A hollow aluminium bumper beam needs its right-hand end shut.

Section, in mm forward of its back and up from the middle of its contact strip:

- Outside corners: (0,-24), (42,-32), (42,23), (36,23), (28,42), (0,42); the upper front corner is rounded 12, the others 1 to 3.
- Inside corners: (1.6,-22.8), (40.4,-30), (40.4,-11.6), (34.4,-11.6), (34.4,11.6), (40.4,11.6), (40.4,21.4), (35,21.4), (27,40.4), (1.6,40.4).

Requirements:

- The rubber contact strip slides into a T slot in the front, open at this end. The cap must keep it from sliding out.
- The strip's 6 mm lead enters the hollow 20 mm from the end and must not be touched.
- No sharp edge may face passers-by, and no fastener may show.
- It stands in rain, sun and occasional knocks.
- 200 a year.

An odd outline, a plug that follows the hollow and 200 pieces a year suit printing in nylon powder, which needs no tool. PA12 takes knocks without splintering, and paint matches it to the beam.

A 4 mm plate repeats the beam's full outside section. It therefore also covers the open end of the T slot and holds the contact strip in. Left square, its outer edge would be a sharp one that faces passers-by, so it is rounded 2 mm all round.

Behind it a plug reaches 10 mm into the hollow. It stops about 7 mm short of the strip's lead. The plug is about 0.4 mm smaller than the hollow all round, 0.8 mm in its height. The extruded hollow may be some 0.4 mm too low and the printed plug 0.3 mm too high, 0.7 mm together. With 0.15 mm all round, only 0.3 mm in the height, some caps would not go in. A gap-filling adhesive takes up the play, and tape holds the plate flush with the beam while it sets. Adhesive alone holds the cap, so no screw shows.

The plug's middle is open, 22 × 52 mm. That saves powder and leaves a rim at least 3 mm thick to glue.

CAD program (build123d, mm):

```python
"""Right bumper cap."""

from build123d import *

BUMPER_DEPTH = 42
BUMPER_TOP = 42
BUMPER_FOOT = -32
BUMPER_WALL, BUMPER_CAP_T = 1.6, 4
ADD = Mode.ADD
CUT = Mode.SUBTRACT
X, Y, Z = Vector(1, 0, 0), Vector(0, 1, 0), Vector(0, 0, 1)


def at(x=0, y=0, z=0, normal=Z, across=None):
    """A work plane. Its first axis is x, or y on planes that face sideways."""
    normal = Vector(normal).normalized()
    across = across or (Y if abs(normal.X) > 0.99 else X)
    return Plane((x, y, z), across - normal * across.dot(normal), normal)


def outline(corners):
    """A sketch through corners (x, y) or (x, y, radius)."""
    if sum(a[0] * b[1] - b[0] * a[1] for a, b in zip(corners, corners[1:] + corners[:1])) < 0:
        corners = corners[::-1]
    with BuildSketch() as sketch:
        Polygon(*[c[:2] for c in corners], align=None)
        for x, y, r in (c for c in corners if len(c) > 2 and c[2]):
            fillet(sketch.vertices().sort_by_distance((x, y, 0))[0], r)
    return sketch.sketch


def oblong(w, h, r=0, x=0, y=0):
    return outline([(x + i * w / 2, y + j * h / 2, r) for i, j in ((-1, -1), (1, -1), (1, 1), (-1, 1))])


def prism(sketch, plane, depth, mode=ADD):
    extrude(plane * sketch, depth, dir=plane.z_dir, mode=mode)


def bumper_section():
    """Across the beam: forward from its back, and up from the middle of the contact edge."""
    return outline([(0, BUMPER_FOOT + 8, 3), (BUMPER_DEPTH, BUMPER_FOOT, 3), (BUMPER_DEPTH, BUMPER_TOP - 19, 3), (BUMPER_DEPTH - 6, BUMPER_TOP - 19, 1),
                    (BUMPER_DEPTH - 14, BUMPER_TOP, 12), (0, BUMPER_TOP, 3)])


def bumper_hollow(play=0):
    w, front = BUMPER_WALL + play, BUMPER_DEPTH - BUMPER_WALL - play
    return outline([(w, BUMPER_FOOT + 7.6 + w, 1), (front, BUMPER_FOOT + 0.4 + w, 1), (front, -10 - w, 1), (front - 6, -10 - w, 2), (front - 6, 10 + w, 2), (front, 10 + w, 1),
                    (front, BUMPER_TOP - 19 - w, 1), (front - 5.4, BUMPER_TOP - 19 - w, 3), (front - 13.4, BUMPER_TOP - w, 10), (w, BUMPER_TOP - w, 1)])


way = 1

with BuildPart() as p:
    prism(bumper_section(), at(), way * BUMPER_CAP_T)
    fillet(p.edges().filter_by_position(Axis.Z, way * BUMPER_CAP_T - 0.1, way * BUMPER_CAP_T + 0.1), 2)  # this edge faces passers-by
    prism(bumper_hollow(0.4), at(), -way * 10)  # room for the tolerances of extrusion and print; a gap-filling adhesive takes it up
    prism(oblong(22, 52, 6, 16, 8), at(), -way * 10, CUT)

result = p.part
```
